- Links an exoskeleton's ankle to its foot plate, and lets the foot be set level from 0 to 5° sideways, then clamped.
- Datum: the middle of the tilt bolt, an M8 that runs fore and aft.
- The ankle's keel is 40 mm long on the bolt. It reaches from 10 mm inboard to 31 mm outboard, and from 12.5 mm above to 11 mm below. Its two upright inboard edges are rounded to 4 mm. Against a level foot, its outboard end dips by the 0 to 5°.
- The ankle block lies on top of the keel and tilts with it. It reaches 15 mm to each side of the bolt, and overhangs the keel by 7 mm behind and 25 mm in front.
- An M8 clamp screw enters each end of the keel, 23 mm outboard of the bolt. These screws must also end the tilt.
- The foot's upright plate, 4 mm thick, has its outer face 19 mm inboard. Three M5 countersunk screws come through it at bolt height, 16 mm apart.
- A shoe's collar lies 12 mm below the bolt.
- Load: 1,050 N, 60 mm inboard of the bolt; 2.5 times that in a stumble.
- 200 a year, both feet.

A fork suits this joint: two ears grip the keel's ends, and a base screws to the foot's plate. I mill it in one piece from 7075-T6, 21.5 mm high, so it stays clear of the collar.

The ears stand 40.1 mm apart. The 0.1 mm lets the keel slide in, and the bolt then draws the front ear, 7 mm thick, onto it.

The clamp screws pass through 10 mm holes. An 8 mm screw can move 1 mm each way there, and at 23 mm that is ±2.5°. The holes are set 2.5° low, so the travel runs from 0 to 5°.

Standing asks 1,050 × 0.06 = 63 Nm. Two screws at 15 kN with a friction of 0.15 hold 104 Nm. A stumble asks 158 Nm, so the foot may then slip as far as the hole's edge.

The base is 7.5 mm thick and tapped through. It leaves 1.5 mm beside the keel, enough for its corners to swing.

The ears' tops lie 10.5 mm above the bolt. At 5° the ankle block's outboard edge comes down to 12.5 × cos 5° − 15 × sin 5° = 11.1 mm above the bolt, 0.6 mm over the ears. The bolt's 8.2 mm holes allow 0.2 mm of play, but a keel that sinks so far is stopped by its clamp screws at 4.5°, with the edge still 0.6 mm clear. A tolerance of ±0.2 mm on each height takes up to 0.4 mm of that and leaves 0.2 mm. Tops at 11 mm, as far above the bolt as the underside is below it, would leave a gap of only 0.1 mm. The tolerances could close that, and the block would then end the tilt in place of the screws.

The part in build123d (millimetres):

```python
"""Tilt bracket. Its two ears grip the ankle block's keel. x runs along the tilt bolt, y outward, z up."""

import math
from build123d import *

TILT_RANGE = (0, 5)  # how far the keel's outboard end dips against the level foot
TILT_ARM = 23
KEEL = (-17, 23)
KEEL_CORNER = 4
BRACKET_HEIGHT, BRACKET_BASE, EAR_THICK, EAR_PLAY = 22, 7.5, 7, 0.1  # the keel lies on the rear ear, and the bolt draws the front one onto it
EAR_DROP = 0.5  # the top lies so much lower than half the height, clear of the tilted ankle block
STIRRUP, TILT_HOLE, BRACKET_SCREWS = 19, 10, (-16, 0, 16)  # tilt axis to the outer face of the foot's upright plate; the clamp screws' holes stop the tilt
sin = lambda degrees: math.sin(math.radians(degrees))
cos = lambda degrees: math.cos(math.radians(degrees))
polar = lambda r, angle: (r * cos(angle), r * sin(angle))


def top(z):
    """A face at z that looks up."""
    return Plane.XY.offset(z)


def half_section(points):
    with BuildSketch(Plane.XZ) as section:
        Polygon(*points, align=None)
    return section.sketch


def sink(face, points, section):
    """Cuts a hole of this half section at each point. On a face that looks down, the points keep the piece's x and y."""
    flip = -1 if face.z_dir.Z < -0.99 else 1
    tool = Solid.revolve(half_section([(0, 0), *section, (0, section[-1][1])] if section[-1][0] else [(0, 0), *section]).face(), 360, Axis.Z)
    add([face.location * Pos(x, flip * y) * tool for x, y in points], mode=Mode.SUBTRACT)


def holes(face, points, d, depth, point=False):
    """Plain holes; blind ones may end in the drill's point."""
    sink(face, points, [(d / 2, 0), (d / 2, -depth), *([(0, -depth - 0.18 * d)] if point else [])])


def slab(x0, x1, y0, y1, z0, z1, r=0, mode=Mode.ADD):
    """A block between these planes, with upright corners of radius r."""
    with BuildSketch(top(z0)) as outline:
        with Locations(((x0 + x1) / 2, (y0 + y1) / 2)):
            RectangleRounded(x1 - x0, y1 - y0, r) if r else Rectangle(x1 - x0, y1 - y0)
    extrude(outline.sketch, amount=z1 - z0, mode=mode)


EAR_FACES = (KEEL[0], KEEL[1] + EAR_PLAY)

half, floor = (EAR_FACES[1] - EAR_FACES[0]) / 2, BRACKET_BASE - STIRRUP
ear = Plane.YZ.offset(half + EAR_THICK)
with BuildPart() as bracket:
    slab(-half - EAR_THICK, half + EAR_THICK, -STIRRUP, TILT_ARM + 10, -BRACKET_HEIGHT / 2, BRACKET_HEIGHT / 2 - EAR_DROP, 2)
    slab(-half, half, floor, 2 * TILT_ARM, -BRACKET_HEIGHT, BRACKET_HEIGHT, KEEL_CORNER + 0.2, Mode.SUBTRACT)
    holes(ear, [(0, 0)], 8.2, 2 * (half + EAR_THICK))
    holes(ear, [polar(TILT_ARM, -sum(TILT_RANGE) / 2)], TILT_HOLE, 2 * (half + EAR_THICK))
    holes(Plane.XZ.offset(STIRRUP), [(x, 0) for x in BRACKET_SCREWS], 5, BRACKET_BASE + 1)

result = bracket.part
```
